Where the wiring leaves the hollow elbow shaft of an outdoor robot, a cover must keep rain off the angle sensor and turn the 6.5 mm cable bundle into a hose gland, M16 x 1.5 and 19 mm across flats, that points along -y. It stands on a round boss 96 mm across with room for M6 threads on an 82 mm circle at 0, 60, 120, 180, 240 and 300 degrees from x, not all of which need be used. From the boss's face a ring of 66 mm turns up to 5 mm out, and the sensor, 23 mm wide, reaches from y = 34 to 43 and 8 mm out with its screws; 60 covers a year are wanted.

The cover needs depth for the bundle's turn and a flat for the gland. I mill it from 6061, 100 mm across and 26 mm high, from both faces, and drill the gland's hole in a jig.

The pocket is 68 mm round and 23 mm deep. It clears the turning ring by 1 mm, and the cap can shift only 0.3 mm on its screws. A bay 30 mm wide runs out to y = 45.5 for the sensor. Opposite, a flat at 46 mm seats the gland, whose thread has 12 mm of wall. Its axis lies 14 mm from the joint face, so the hexagon stays within the cap's height.

Four M6 screws hold the cap. At 60 and 120 degrees the 11 mm counterbores would just touch the sensor's bay, so I leave those two out. The heads are sunk 20 mm, with 6 mm left under them. A wall 17 mm high parts each counterbore from the round pocket, and it sets the pocket's size. A 70 mm pocket would leave only 0.5 mm of it (41 - 5.5 - 35): too thin to mill reliably from two faces, and a breach would let rain in to the sensor. At 68 mm the wall is 1.5 mm.

The part in build123d (millimetres):

```python
"""Cable cap. Covers the elbow's encoder and turns the bus out to its gland; the joint face is at z = 0."""

from math import cos, radians, sin
from build123d import *

def polar(r, angle, centre=(0, 0)):
    return centre[0] + r * cos(radians(angle)), centre[1] + r * sin(radians(angle))


def bolt_circle(d, count, first=0, centre=(0, 0)):
    return [polar(d / 2, first + 360 * k / count, centre) for k in range(count)]


CENTRE = [(0, 0)]
UP = (0, 0, 1)
CLEARANCE = {3: 3.4, 4: 4.5, 5: 5.5, 6: 6.6, 8: 9}
COUNTERBORE = {3: 6.5, 4: 7.8, 5: 9.5, 6: 11, 8: 14}
HOSE_GLAND_M = 16
SENSOR_Y = 38.5
BACK_SCREWS = bolt_circle(82, 6)
CABLE_CAP_SCREWS = BACK_SCREWS[:1] + BACK_SCREWS[3:]
CABLE_CAP_H, CABLE_CAP_GRIP, CAP_GLAND_ANGLE, CAP_GLAND_R, CAP_GLAND_Z = 26, 6, -90, 46, 14
ALONG_X = Plane.YZ
ALONG_Z = Plane.XY


def disc(d, spots=CENTRE):
    with BuildSketch() as sketch:
        with Locations(*spots):
            Circle(d / 2)
    return sketch.sketch


def outline(corners, ease=fillet):
    with BuildSketch() as sketch:
        Polygon(*[corner[:2] for corner in corners], align=None)
        for x, y, size in (corner for corner in corners if len(corner) == 3 and corner[2]):
            ease(sketch.vertices().sort_by_distance((x, y, 0))[0], size)
    return sketch.sketch


def rect(x0, x1, y0, y1, r=0):
    return outline([(x0, y0, r), (x1, y0, r), (x1, y1, r), (x0, y1, r)])


def blend(r, *shapes, less=()):
    """Shapes merged into one, with every corner that is left rounded."""
    with BuildSketch() as sketch:
        for shape in shapes:
            add(shape)
        for shape in less:
            add(shape, mode=Mode.SUBTRACT)
    ends = [(edge @ end, edge % end) for edge in sketch.edges() for end in (0, 1)]
    corners = [a for a, way in ends if any((a - b).length < 1e-4 and abs(way.dot(other)) < 0.999 for b, other in ends)]
    if not (r and corners):
        return sketch.sketch
    with BuildPart() as slab:
        extrude(sketch.sketch, 1, UP)
        fillet([edge for edge in slab.edges().filter_by(Axis.Z) if any(edge.distance_to(corner) < 1e-4 for corner in corners)], r)
    return Sketch([Pos(0, 0, -1) * slab.faces().sort_by(Axis.Z)[-1]])


def pad(sketch, start, end, plane=ALONG_Z, mode=Mode.ADD):
    extrude(plane.offset(start) * sketch, amount=end - start, dir=plane.z_dir, mode=mode)


def pocket(sketch, start, end, plane=ALONG_Z):
    pad(sketch, start, end, plane, Mode.SUBTRACT)


def drilled(d, spots, mouth, end, plane=ALONG_Z):
    pocket(disc(d, spots), mouth, end, plane)


def counterbored(m, spots, mouth, head, end, plane=ALONG_Z):
    drilled(CLEARANCE[m], spots, mouth, end, plane)
    drilled(COUNTERBORE[m], spots, mouth, head, plane)


def encoder_room():
    """Its round part clears the code ring by 1, and leaves 1.5 of wall beside the screws' counterbores."""
    return blend(3, disc(68), rect(-15, 15, 20, SENSOR_Y + 7, 4.5))


way = Plane(Rot(0, 0, CAP_GLAND_ANGLE) * ALONG_X.location)
with BuildPart() as cap:
    pad(blend(3, disc(100), less=[Rot(0, 0, CAP_GLAND_ANGLE) * rect(CAP_GLAND_R, 60, -40, 40)]), 0, -CABLE_CAP_H)
    chamfer(cap.faces().sort_by(Axis.Z)[0].edges(), 1.5)
    pocket(encoder_room(), 0, 3 - CABLE_CAP_H)
    counterbored(6, CABLE_CAP_SCREWS, -CABLE_CAP_H, -CABLE_CAP_GRIP, 0)
    drilled(HOSE_GLAND_M, [(0, -CAP_GLAND_Z)], CAP_GLAND_R, 30, way)

result = cap.part
```
